Copper coils must not touch the stator iron of a stepper motor. One of these parts goes into each end of the stack; 40,000 are needed a year.

Measured from the stack's end face and the shaft axis:

- The stack is 46 mm long, within 0.25. It has eight poles, 8.5 mm wide, and slots from 29.7 to 38.2 mm out, with 2.9 mm mouths to the bore.
- Each pole takes 30 turns of 1.0 mm wire in six layers, wound by a needle from the bore. The first layer's wire centres cross the pole 2.1 mm above the face, the last layer's 7.35 mm.
- At one end a flat circuit board rests 8.8 mm above the face.
- Castings leave free the ring from 28 to 38.5 mm from the axis, square to its eight sides.
- Up to 80 V; the winding reaches about 102 °C.

Eight slot liners and a guard for the end turns can be one moulding, pushed in from the end. Polyamide, in a heat-stabilised grade, fills thin walls and suits 102 °C.

The liners are 0.8 mm thick, with 0.05 mm of play in the slots and 0.5° of draft. In room air polyamide takes up water and grows by about 0.6%, which is 0.2 mm at the slots' far side and more than that play, so the frames stay dry in sealed bags until they are pushed in. They reach 22 mm in, 1 mm short of half the stack, so two frames never butt when the stack is short. Over that 2 mm in the middle, the wire's enamel and its distance from the iron must insulate.

Outside the stack, an octagonal trough holds the end turns. Its walls are 8.8 mm high, so they stand above the last layer and carry the board. A crown 1.55 mm high on each pole supports the first layer, whose underside runs at 1.6 mm. The openings to the bore are 3.9 mm wide at the top and narrow with the draft to 3.4 mm at the liners' ends, still wider than the iron's 2.9 mm, so that the needle meets iron edges and not the plastic. This leaves a strip of bare iron, 0.2 to 0.4 mm wide, on each side of a mouth; there too, enamel and distance must insulate.

The model, in CadQuery:

```python
"""Winding frame. Insulates half of each slot, and guards the end turns. The stack's face is z = 0."""

import math
import cadquery as cq

POLES = 8
POLE_PITCH = 360 / POLES
YOKE, SHOE, POLE_W, SLOT_MOUTH = 38.2, 29.7, 8.5, 2.9
LINER_PLAY, LINER_WALL, LINER_L, LINER_DRAFT = 0.05, 0.8, 22, 0.5  # winding frame
GUARD_IN, GUARD_H, CROWN_H = 28.6, 8.8, 1.55  # winding frame


def tan(degrees):
    return math.tan(math.radians(degrees))


def spun(point, degrees):
    """A point of the xy plane, turned about the axis."""
    c, s = math.cos(math.radians(degrees)), math.sin(math.radians(degrees))
    return (point[0] * c - point[1] * s, point[0] * s + point[1] * c)


def octagon(z, half_width):
    corner = (half_width, half_width * tan(POLE_PITCH / 2))
    return (
        cq.Workplane("XY", origin=(0, 0, z))
        .polyline([spun(corner, k * POLE_PITCH) for k in range(POLES)])
        .close()
    )


def slot_corners(inset=0):
    """The winding slot between the pole on x and the next one."""
    near, far, side = SHOE + inset, YOKE - inset, POLE_W / 2 + inset
    half = [(near, near * tan(POLE_PITCH / 2)), (near, side), (far, side), (far, far * tan(POLE_PITCH / 2))]
    return half + [spun((x, -y), POLE_PITCH) for x, y in half[2:0:-1]]


def slots(z, inset, depth):
    """Solids that fill the eight slots from z down, and narrow with the draft."""
    slot = (
        cq.Workplane("XY", origin=(0, 0, z))
        .polyline(slot_corners(inset))
        .close()
        .workplane(offset=-depth)
        .polyline(slot_corners(inset + depth * tan(LINER_DRAFT)))
        .close()
        .loft(ruled=True)
        .val()
    )
    return cq.Workplane("XY").polarArray(0, 0, 360, POLES).eachpoint(lambda loc: slot.moved(loc))


def slot_mouths(z, width):
    return cq.Workplane("XY", origin=(0, 0, z)).polarArray(SHOE, POLE_PITCH / 2, 360, POLES).rect(10, width)


def winding_frame_plugs():
    """The eight slot liners before they are hollowed."""
    return slots(0, LINER_PLAY, LINER_L)


lean, inset = GUARD_H * tan(LINER_DRAFT), LINER_PLAY + LINER_WALL

# trough for the end turns
trough = octagon(GUARD_H, YOKE - inset + 2 * lean).extrude(LINER_WALL - GUARD_H, taper=LINER_DRAFT)
trough = trough.cut(
    octagon(LINER_WALL, GUARD_IN + LINER_WALL - LINER_WALL * tan(LINER_DRAFT)).extrude(
        GUARD_H - LINER_WALL, taper=LINER_DRAFT
    )
)

# the first layer bends over these crowns
crowns = (
    cq.Workplane("XY", origin=(0, 0, LINER_WALL))
    .polarArray((GUARD_IN + YOKE) / 2, 0, 360, POLES)
    .rect(YOKE - GUARD_IN - LINER_WALL, POLE_W + 0.7)
    .extrude(CROWN_H - LINER_WALL, taper=5)
)

result = (
    octagon(0, YOKE)
    .extrude(GUARD_H, taper=LINER_DRAFT)
    .cut(octagon(GUARD_H, GUARD_IN + lean).extrude(-GUARD_H, taper=LINER_DRAFT))
    .cut(trough)
    .union(crowns)
    .union(winding_frame_plugs())
    .cut(slots(LINER_WALL, inset - 0.01, LINER_L + LINER_WALL))
    .cut(slot_mouths(GUARD_H, SLOT_MOUTH + 1).extrude(-GUARD_H - LINER_L, taper=LINER_DRAFT))  # for the winding needle
)
```
